- Job: the upper jaw's soft face. It lies between a clamp's hard plastic foot and the table top, grips the table and doesn't mark it.
- Datum: the rim of the foot's underside, on the foot's axis.
- The foot is a 31.6 mm cylinder. Its underside is a 2° cone, lowest at the centre, with a 12 mm hole through its floor. The floor's top is 3 mm above the datum, with open space above.
- An arm 15 mm wide leaves the foot toward +x, its underside 0.5 mm above the datum. From x = 14.5 it curves down at a 9 mm radius.
- A collar's thread starts 11.5 mm above the datum and must stay free.
- Load: 300 N of squeeze, with sideways tugs from combing.
- Must go on by hand without glue and must not turn.
- 200,000 a year, indoors.

A soft face that grips and holds itself on suggests one moulding in thermoplastic elastomer. It is a cup 42 mm across, with 2.5 mm of rubber under the foot's rim and a wall that rises 8 mm round it, short of the thread.

A hollow peg fills the 12 mm hole. Its barb stands 0.6 mm proud all round and snaps out above the floor. The 6 mm hollow lets the barb squeeze in. In the mould a pin fills that hollow, so the pin must draw back before the barb is stripped out of the core.

A notch for the 15 mm arm keeps the cap from turning. It tapers from 15.3 mm at the cup's rim to 15.03 mm at its foot, where it clears the arm by only 0.02 mm a side, which soft rubber forgives. The floor is cut away from x = 17, just before the arm's curve drops below the foot. V-grooves 0.4 mm deep at 1 mm pitch leave ridges with 0.2 mm crests on the table side. The mould parts at a small bead 4 mm up the side, and the faces draft away from it.

The part in FreeCAD (millimetres):

```python
"""Jaw cap. Heights are above its ridged face, which lies 2.5 mm below the brief's datum."""

from math import radians, tan

import FreeCAD as App
import Part
from FreeCAD import Vector

DRAFT = 1
FACE_DRAFT = 3
SPIGOT_D = 31.6
FLOOR_T = 3
FLOOR_CONE = 2
CAP_D, CAP_H, SEAM_Z, SEAM_R = 42, 10.5, 4, 0.25
RIDGE_PITCH, RIDGE_DEPTH, RIDGE_ANGLE = 1, 0.4, 30
CAP_T, NOTCH_W, NOTCH_X = 2.5, 15.4, 17
PEG_D, PEG_CORE_D, BARB, BARB_H = 12, 6, 0.6, 2.5  # the peg plugs the hole in the foot's floor

ORIGIN, Z_AXIS = Vector(0, 0, 0), Vector(0, 0, 1)


def lean(height, angle=DRAFT):
    return height * tan(radians(angle))


def polygon_face(points):
    return Part.Face(Part.makePolygon(points + points[:1]))


r, bore, peg, barb_z = CAP_D / 2, SPIGOT_D / 2, PEG_D / 2, CAP_T + FLOOR_T

# a cup round the foot of the spigot, with a hollow barbed peg and a bead at its seam
profile = [
    (0, 0), (r - lean(SEAM_Z, FACE_DRAFT), 0), (r, SEAM_Z), (r - lean(CAP_H - SEAM_Z, FACE_DRAFT), CAP_H),
    (bore + lean(CAP_H - CAP_T), CAP_H), (bore, CAP_T), (peg, CAP_T - lean(bore - peg, FLOOR_CONE)), (peg, barb_z),
    (peg + BARB, barb_z), (peg + BARB, barb_z + BARB), (peg - BARB, barb_z + BARB_H),
    (PEG_CORE_D / 2, barb_z + BARB_H), (PEG_CORE_D / 2 - lean(FLOOR_T + BARB_H), CAP_T), (0, CAP_T),
]
cap = polygon_face([Vector(x, 0, z) for x, z in profile]).revolve(ORIGIN, Z_AXIS, 360)

# only the outer half of the bead's section stands proud of the cup
bead_x = r - SEAM_R / 3
bead_foot = Vector(bead_x, 0, SEAM_Z - SEAM_R)
bead_top = Vector(bead_x, 0, SEAM_Z + SEAM_R)
bead_arc = Part.Arc(bead_foot, Vector(bead_x + SEAM_R, 0, SEAM_Z), bead_top).toShape()
bead_chord = Part.LineSegment(bead_top, bead_foot).toShape()
bead = Part.Face(Part.Wire([bead_arc, bead_chord])).revolve(ORIGIN, Z_AXIS, 360)
cap = cap.fuse(bead)

# the notch clears the arm and its corner, and keeps the cap from turning
notch_foot = NOTCH_W / 2 - lean(CAP_H)
notch = polygon_face([
    Vector(PEG_D, -notch_foot, CAP_T),
    Vector(PEG_D, notch_foot, CAP_T),
    Vector(PEG_D, NOTCH_W / 2, CAP_T + CAP_H),
    Vector(PEG_D, -NOTCH_W / 2, CAP_T + CAP_H),
]).extrude(Vector(r, 0, 0))
corner = Part.makeBox(r, NOTCH_W, CAP_T, Vector(NOTCH_X, -NOTCH_W / 2, 0))
cap = cap.cut(notch).cut(corner)

# grip ridges
groove = polygon_face([
    Vector(-r, -RIDGE_DEPTH, 0),
    Vector(-r, RIDGE_DEPTH, 0),
    Vector(-r, 0, RIDGE_DEPTH),
]).extrude(Vector(2 * r, 0, 0))
count = round(CAP_D / RIDGE_PITCH) - 1
grooves = [groove.translated(Vector(0, (i - (count - 1) / 2) * RIDGE_PITCH, 0)) for i in range(count)]
ridges = Part.makeCompound(grooves).rotated(ORIGIN, Z_AXIS, RIDGE_ANGLE)

result = cap.cut(ridges).removeSplitter()
Part.show(result)
```
